Upper shell of a toy robot's right foot. x runs forward from the ankle axis, y outward from the robot's centreline, z up; the floor is z = −1.

- Leg: ankle axis at z = 43. Two ears of 11.2 mm radius leave a gap from y = 12.6 to 45.4, crossed by a tube about 8 mm thick. Swing ±10°. Two motor wires come down beside it.
- Strut: an eye 8 mm wide at (−27.5, 31.5, 40.5), for a 2 mm steel pin 30 mm long.
- Sole: takes the shell's skirt at z = 18.5. Its 2.3 mm screws come from below at (x, y) = (−37.5, 32), (28.5, 16.5), (28.5, 44.5) and (35, 31), meeting at z = 26, 23, 23 and 20.
- Toe roller pin: 2 mm, at x = 40.5, z = 4.5, in open saddles outside y = 19 to 45.
- The gearbox inside rises to z = 31.5 near x = −25.

Worst load: 30 N up at the toe, up to 66 N at the strut pin. 60,000 a year.

Toe loads pass through two places, the ankle and the strut pin, so the shell is built round them. Between the leg's ears it rises as a block with 0.3 mm clear on each side. Its two cheeks turn on the leg's tube in 8.3 mm bores. Behind, two lugs 2.2 mm thick flank the strut's eye and support the pin close to its load, and the pin is pressed in from the inner side.

ABS with 2 mm walls is tough enough for a foot. The mould opens upward from the skirt, with a slide on each side for the bores and the pin hole.

Four posts take the sole's screws. Thin stays reach down to 0.05 mm above the roller pin, so closing the foot shuts the pin into its saddles without another fastener.

An opening of 16.5 × 12 mm between the cheeks passes the wires as the ankle swings. The inner side also has a blind 4.6 mm hole near the toe.

The part in build123d (millimetres):

```python
"""Right foot. It is drawn with y outward and mirrored at the end, so the finished part lies at negative y."""

import math
from functools import cache
from build123d import *

WALL = 2
MID = WALL / 2
BOSS_DRAFT, BORE_DRAFT = 0.7, 0.6
PLAY = 0.25  # on the diameter of a moulded pivot
FAR = 400
PILOT = 1.84
POST = 4.6
PIN = 2
PRESS = 0.03
LEG_Y = 31.5
STRUT = (-27.5, -2.5)  # (x, z) of the heel pin, which holds the strut, from the ankle axis
ANKLE_Z = 43
FOOT_Y = 32
ANKLE_R = 11.2
EAR_GAP = (12.6, 45.4)  # between the two ankle ears
STUD_BOSS = 8
STRUT_HALF = 4.4
FOOT_IN, FOOT_OUT, SKIRT_Z = 9.2, 54.8, 18.5
FOOT_PLANS = [(SKIRT_Z, [(52.3, 10.3, 2), (52.3, 46, 4), (19, FOOT_OUT, 40), (-45, FOOT_OUT, 3.5), (-45, FOOT_IN, 3), (10, FOOT_IN, 100)]),
              (28, [(49.3, 10.5, 2), (49.3, 42.5, 4), (17, 53.8, 40), (-44.7, 54.6, 3.5), (-44.7, 9.4, 3), (10, 9.4, 100)]),
              (47, [(43, 11, 2), (43, 35.5, 4), (12, 46.5, 40), (-35.5, 47.5, 3.5), (-35.5, 10.6, 3), (10, 10.6, 100)])]
INSTEP = [(60, 10), (60, 24), (31, 37.3, 70), (12, 41.6, 60), (-12, 45.5, 60), (-55, 45.5), (-55, 10)]
HUMP_R, TOE_HOLE = 8, (43.5, 25.5)
FOOT_GATE, GATE_LAND = (6, 22), (4.6, 2)  # on the inner side, clear of the sole; the land stands a tenth proud
HEEL_PIN_END = 40.5
SOLE_Z = 1.5
SOLE_SCREWS = [(-37.5, FOOT_Y, 26), (28.5, 16.5, 23), (28.5, 44.5, 23), (35, 31, 20)]
TREAD = 2.5  # tyres and rollers stand this proud of the sole, which so clears the floor by 1.4 when a full stride leans the toy
TREAD_Z = SOLE_Z - TREAD
ROLLER_X = 40.5
ROLLER_D = 11
ROLLER_WIDTH = 6
ROLLER_TRACK = 20
ROLLER_Y = (FOOT_Y - ROLLER_TRACK / 2, FOOT_Y + ROLLER_TRACK / 2)  # centred like the tyres, so that a leaning foot stands on one of each


def spot(axis, u, v, w):
    """The point (u, v) of an outline that lies at w along the axis."""
    return Vector(*{"x": (w, u, v), "y": (u, w, v), "z": (u, v, w)}[axis])


def corners(points):
    return [(Vector(p[0], p[1]), p[2] if len(p) > 2 else 0) for p in points]


def oblong(u0, u1, v0, v1, radius=0):
    return [(u0, v0, radius), (u1, v0, radius), (u1, v1, radius), (u0, v1, radius)]


def slope(angle):
    return math.tan(math.radians(angle))


def inset(points, by):
    """The outline moved inward by one distance, or by one for each edge."""
    c, n = corners(points), len(points)
    by = by if isinstance(by, (list, tuple)) else [by] * n
    hand = math.copysign(1, sum(c[k - 1][0].cross(c[k][0]).Z for k in range(n)))
    out = []
    for k, (p, radius) in enumerate(c):
        a, b = (p - c[k - 1][0]).normalized(), (c[(k + 1) % n][0] - p).normalized()
        turn = a.cross(b).Z * hand
        move = (b * by[k - 1] - a * by[k]) / turn if abs(turn) > 1e-6 else Vector(-a.Y, a.X) * hand * by[k]
        out.append((p.X + move.X, p.Y + move.Y, radius and max(radius - math.copysign(1, turn) * min(by[k - 1], by[k]), 0.4)))
    return out


def outline(axis, points, w):
    """Lines and corner arcs; an arc that would overrun its edge is made smaller."""
    c, n = corners(points), len(points)
    sides = [c[(k + 1) % n][0] - c[k][0] for k in range(n)]
    halves = [math.radians(sides[k - 1].get_angle(sides[k])) / 2 for k in range(n)]
    runs = [c[k][1] * math.tan(halves[k]) for k in range(n)]
    room = [min(1, 0.96 * sides[k].length / (runs[k] + runs[(k + 1) % n] + 1e-9)) for k in range(n)]
    place, arcs = lambda p: spot(axis, p.X, p.Y, w), []
    for k, (p, _) in enumerate(c):
        run, a, b = runs[k] * min(room[k - 1], room[k]), sides[k - 1].normalized(), sides[k].normalized()
        bulge = (b - a).normalized() * run * math.tan(halves[k] / 2) if run > 1e-6 else Vector()
        arcs.append([place(q) for q in (p - a * run, p + bulge, p + b * run)])
    edges = []
    for arc, following in zip(arcs, arcs[1:] + arcs[:1]):
        if (arc[0] - arc[2]).length > 1e-6:
            edges.append(Edge.make_three_point_arc(*arc))
        edges.append(Edge.make_line(arc[2], following[0]))
    return Wire(edges)


def block(axis, *levels):
    """A loft with straight sides through (w, outline) levels."""
    return Solid.make_loft([outline(axis, points, w) for w, points in levels], ruled=True)


def prism(axis, points, w0=-FAR, w1=FAR, draft=0):
    """An extrusion from w0 to w1 that narrows by its draft."""
    if draft:
        return block(axis, (w0, points), (w1, inset(points, abs(w1 - w0) * slope(draft))))
    return Solid.extrude(Face(outline(axis, points, w0)), spot(axis, 0, 0, w1 - w0))


def rod(axis, at, d, w0, w1, draft=0):
    """A round feature of diameter d at w0 that widens toward w1 by its draft."""
    plane = Plane(spot(axis, at[0], at[1], w0), x_dir=spot(axis, 0.6, 0.8, 0), z_dir=spot(axis, 0, 0, w1 - w0))
    if draft:
        return Solid.make_cone(d / 2, d / 2 + abs(w1 - w0) * slope(draft), abs(w1 - w0), plane)
    return Solid.make_cylinder(d / 2, abs(w1 - w0), plane)


def turned(axis, profile, at=(0, 0)):
    """A revolve of (radius, w) corners about the axis."""
    plane = Plane(spot(axis, at[0], at[1], 0), x_dir=spot(axis, 0.6, 0.8, 0), z_dir=spot(axis, 0, 0, 1))
    return Solid.revolve(plane * Face(outline("y", profile, 0)), 360, Axis(plane.origin, plane.z_dir))


def slab(axis, w0, w1):
    return prism(axis, oblong(-FAR, FAR, -FAR, FAR), w0, w1)


def rib(axis, u0, u1, v0, v1, tip, root):
    """A rib that has these sizes at its tip and thickens toward its root."""
    return prism(axis, oblong(u0, u1, v0, v1), tip, root, -BOSS_DRAFT)


def posts(axis, places, root, tip=None):
    return [rod(axis, p, POST, p[2] if tip is None else tip, root, BOSS_DRAFT) for p in places]


def pilots(axis, places, depth, tip=None, d=PILOT):
    """Pilot holes with a lead-in; the sign of depth is the way the screw goes."""
    way = math.copysign(1, depth)
    steps = [(0, -0.2), (d / 2 + 0.3, -0.2), (d / 2 + 0.3, 0), (d / 2, 0.3), (d / 2 - abs(depth) * slope(BORE_DRAFT), abs(depth)), (0, abs(depth))]
    return [turned(axis, [(r, (p[2] if tip is None else tip) + way * w) for r, w in steps], p) for p in places]


def within(features, room):
    """Features cut off where they leave the room."""
    return [solid for feature in features for solid in (feature & room).solids()]


@cache
def foot_skin(t=0):
    levels = [(z - (k == 0 and t > 0), inset(plan, t * (1.05 if k else 1))) for k, (z, plan) in enumerate(FOOT_PLANS)]
    shoe = block("z", *levels) & prism("y", inset(INSTEP, t))
    if not t:
        instep = [f for f in shoe.faces() if f.normal_at().Z > 0.8]
        shoe = shoe.solid().fillet(1.6, [e for f in instep for e in f.edges() if sum(e in g.edges() for g in instep) == 1])
    reach = ANKLE_R + 0.9 + t
    seat = [(-reach - 0.5, 60), (-reach, ANKLE_Z - reach, reach - 0.3), (reach, ANKLE_Z - reach, reach - 0.3), (reach + 0.5, 60)]
    inner, outer = EAR_GAP[0] + 0.3 + t, EAR_GAP[1] - 0.3 - t
    between = prism("x", [(inner - 0.2, 28), (outer + 0.2, 28), (outer - 0.2, 60), (inner + 0.2, 60)])
    hump = prism("y", inset([(-HUMP_R - 0.4, 34), (HUMP_R + 0.4, 34), (HUMP_R, ANKLE_Z + HUMP_R, HUMP_R), (-HUMP_R, ANKLE_Z + HUMP_R, HUMP_R)], t))
    return shoe - (prism("y", seat) - between) + (hump & between)


HEEL_PIN = (STRUT[0], ANKLE_Z + STRUT[1])
ROLLER_AXLE = (ROLLER_X, TREAD_Z + ROLLER_D / 2)
ROLLER_SADDLES = (ROLLER_Y[0] - ROLLER_WIDTH / 2 - 0.3 - 1.8, ROLLER_Y[1] + ROLLER_WIDTH / 2 + 0.3)


def foot_side_holes():
    """On the inner side the ankle bore, the heel pin's hole and the toe hole; on the outer side the other ankle bore."""
    ankle_bore = lambda y0, y1: rod("y", (0, ANKLE_Z), STUD_BOSS + PLAY + 0.05, y0, y1, BOSS_DRAFT)
    inner = [ankle_bore(EAR_GAP[0] + 3, -20), rod("y", HEEL_PIN, PIN - PRESS, HEEL_PIN_END + 0.5, -20), rod("y", TOE_HOLE, 4.6, 11.4, -20)]
    return inner, [ankle_bore(EAR_GAP[1] - 3, 80)]


@cache
def make_left_foot():
    room = foot_skin(MID) + slab("z", 0, SKIRT_Z)
    with BuildPart() as part:
        add(foot_skin())
        add(prism("y", oblong(FOOT_GATE[0] - GATE_LAND[0] / 2, FOOT_GATE[0] + GATE_LAND[0] / 2, SKIRT_Z, FOOT_GATE[1] + GATE_LAND[1] / 2), FOOT_IN, FOOT_IN + MID))
        add(foot_skin(WALL), mode=Mode.SUBTRACT)
        heel_lugs = [rib("z", HEEL_PIN[0] - 4, HEEL_PIN[0] + 4, y, y + 2.2, HEEL_PIN[1] - 3.3, 50) for y in (LEG_Y - STRUT_HALF - 2.2, LEG_Y + STRUT_HALF)]
        roller_stays = [rib("z", ROLLER_X - 0.95, ROLLER_X + 0.95, y, y + 1.8, ROLLER_AXLE[1] + PIN / 2 + 0.05, 9) + rib("z", ROLLER_X - 3, ROLLER_X + 3, y, y + 1.8, 8.3, 45)
                        for y in ROLLER_SADDLES]
        roller_stays.append(rib("z", ROLLER_X - 0.6, ROLLER_X + 0.6, FOOT_IN + 2.4, ROLLER_SADDLES[0] + 1, 9, 45))
        add(within(posts("z", SOLE_SCREWS, 50) + heel_lugs + roller_stays, room))
        add(pilots("z", SOLE_SCREWS, 9), mode=Mode.SUBTRACT)
        add([prism("z", oblong(HEEL_PIN[0] - 4, HEEL_PIN[0] + 4, LEG_Y - STRUT_HALF + 0.2, LEG_Y + STRUT_HALF - 0.2), 42, 50),
             prism("z", oblong(-6, 10.5, LEG_Y - 6, LEG_Y + 6, 1), 36, 55)], mode=Mode.SUBTRACT)
        add(sum(foot_side_holes(), []), mode=Mode.SUBTRACT)
    return part.part


piece = make_left_foot()

with BuildPart() as part:
    add(mirror(piece, Plane.XZ, mode=Mode.PRIVATE))

result = part.part
```
